- Floating upper plate of an isolation deck. A granite base, 1,020 x 880 mm, lies on it, and the deck's equipment hangs below. Datum: the centre.
- Granite: M12 threads in its underside at (±470, ±250).
- Four isolator cups (±311, ±381) push up with 2.1 kN each: M24 x 1.5 stud, 10 long, on a 70 mm collar.
- Four transport lock blocks (±482.5, ±340), threads M8 in their tops, offset (0, ±11).
- Hanging on M6 screws: coils (±408, ±365), offset ±(15, 35); (0, ±100), offset ±(35, -15); (±280, ±160), offset (0, ±70). Sensors ±(136, -381), ±(145, 381), offset (0, ±20); ±(443, -67), offset (±20, 0).
- Cups, coils and sensors must come off with the granite in place.
- Cables pass upward at (140, 175), in a 50 mm way; others are tied underneath on M5 mounts. Three M6 earth points.
- Clean room. 25 a year.

Once the granite is down, nobody reaches the plate's upper face. Whatever may need changing is therefore held by threads in the plate itself and comes off downward: M6 for coils and sensors, M24 for the isolator cups. The cups' collars press on the underside, so the M24 threads only hold them in place and don't carry the 2.1 kN.

Only the lock blocks are screwed on from above, before the granite arrives. Their 8 mm heads lie in counterbores 10 mm deep, so the stone rests on flat steel. Four plain 13.5 mm holes pass the granite's screws from below.

The 18 threads for cable mounts and the three for earth are blind.

The plate is 20 mm thick, which leaves 10 mm under the sunk heads. S235 takes all these threads directly. At 140 kg (1,020 × 880 × 20 mm³ × 7.85 g/cm³) it needs its four M12 threads for lifting eyes. It is cut on the portal mill, chamfered 0.5 mm where hands and cables meet it, and nickel plated.

CAD program (CadQuery, mm):

```python
"""Carrier plate."""

import cadquery as cq


def both(*values):
    return [side * v for v in values for side in (-1, 1)]


def grid(xs, ys):
    return [(x, y) for x in xs for y in ys]


def spread(places, points):
    """The points of one unit at each of its places."""
    return [(x + dx, y + dy) for x, y in places for dx, dy in points]


PITCH = {5: 0.8, 6: 1}
CLEAR = {8: 9, 12: 13.5}
COUNTERBORE = {8: 15}
EDGE_BREAK = 0.5  # chamfer on the rim and the duct
LENGTH, WIDTH, PLATE_T, PLATE_CORNER = 1020, 880, 20, 5
LIFTING_EYES = grid(both(300), both(250))  # M12
DECK_EARTHS = [(0, 48), *grid([-485], both(385))]
DUCT = (140, 175)
DUCT_D = 50
ISOLATORS = grid(both(311), both(381))
CUP_M = 24
ACTUATOR_L = 150
ACTUATORS = grid(both(408), both((WIDTH - ACTUATOR_L) / 2))
LONG_ACTUATORS = grid([0], both(100))
BLADE_SCREWS = [(-15, -35), (15, 35)]
LONG_BLADE_SCREWS = [(-y, x) for x, y in BLADE_SCREWS]  # a quarter turn
LIFTERS = grid(both(280), both(160))
LIFTER_SCREWS = grid([0], both(70))
WIDE_SENSORS = [(136, -381), (-136, 381)]
SIDE_SENSORS = [(443, -67), (-443, 67)]  # wide sensors, a quarter turn
NARROW_SENSORS = [(-145, -381), (145, 381)]
SENSOR_SCREWS = grid([0], both(20))  # up through the sensor
SIDE_SENSOR_SCREWS = grid(both(20), [0])
LOCK_W = 55
LOCKS = grid(both((LENGTH - LOCK_W) / 2), both(340))
LOCK_SCREWS = grid([0], both(11))
COIL_LANE = 10
SENSOR_LANE = -22
MOUNT_M = 5
COIL_MOUNTS = grid(both(70, 190, 300), [COIL_LANE]) + grid(both(362), both(160))
SENSOR_MOUNTS = grid(both(70, 260), [SENSOR_LANE]) + grid(both(180), both(150))
GRANITE_SCREWS = grid(both(470), both(250))

sensor_screws = spread(WIDE_SENSORS + NARROW_SENSORS, SENSOR_SCREWS) + spread(
    SIDE_SENSORS, SIDE_SENSOR_SCREWS
)
coil_screws = (
    spread(ACTUATORS, BLADE_SCREWS)
    + spread(LONG_ACTUATORS, LONG_BLADE_SCREWS)
    + spread(LIFTERS, LIFTER_SCREWS)
)


def tapped(body, points, m, depth):
    """Blind threads from below, drilled three pitches deeper."""
    return (
        body.pushPoints(points)
        .circle(m / 2)
        .cutBlind(depth)
        .pushPoints(points)
        .circle((m - PITCH[m]) / 2)
        .cutBlind(depth + 3 * PITCH[m])
    )


# A plate whose rim and duct are chamfered on both faces
plate = (
    cq.Workplane("XY")
    .box(LENGTH, WIDTH, PLATE_T, centered=(True, True, False))
    .edges("|Z")
    .chamfer(PLATE_CORNER)
    .pushPoints([DUCT])
    .circle(DUCT_D / 2)
    .cutBlind(PLATE_T)
    .faces("|Z")
    .edges()
    .chamfer(EDGE_BREAK)
)

# Through holes
plate = (
    plate.pushPoints(LIFTING_EYES)
    .circle(12 / 2)
    .cutBlind(PLATE_T)
    .pushPoints(GRANITE_SCREWS)
    .circle(CLEAR[12] / 2)
    .cutBlind(PLATE_T)
    .pushPoints(coil_screws + sensor_screws)
    .circle(6 / 2)
    .cutBlind(PLATE_T)
    .pushPoints(ISOLATORS)
    .circle(CUP_M / 2)
    .cutBlind(PLATE_T)
)

plate = tapped(plate, DECK_EARTHS, 6, 10)
plate = tapped(plate, COIL_MOUNTS + SENSOR_MOUNTS, MOUNT_M, 10)

# Lock screws, counterbored from the top
result = (
    plate.copyWorkplane(cq.Workplane("XY", origin=(0, 0, PLATE_T)))
    .pushPoints(spread(LOCKS, LOCK_SCREWS))
    .cboreHole(CLEAR[8], COUNTERBORE[8], PLATE_T / 2)
)
```
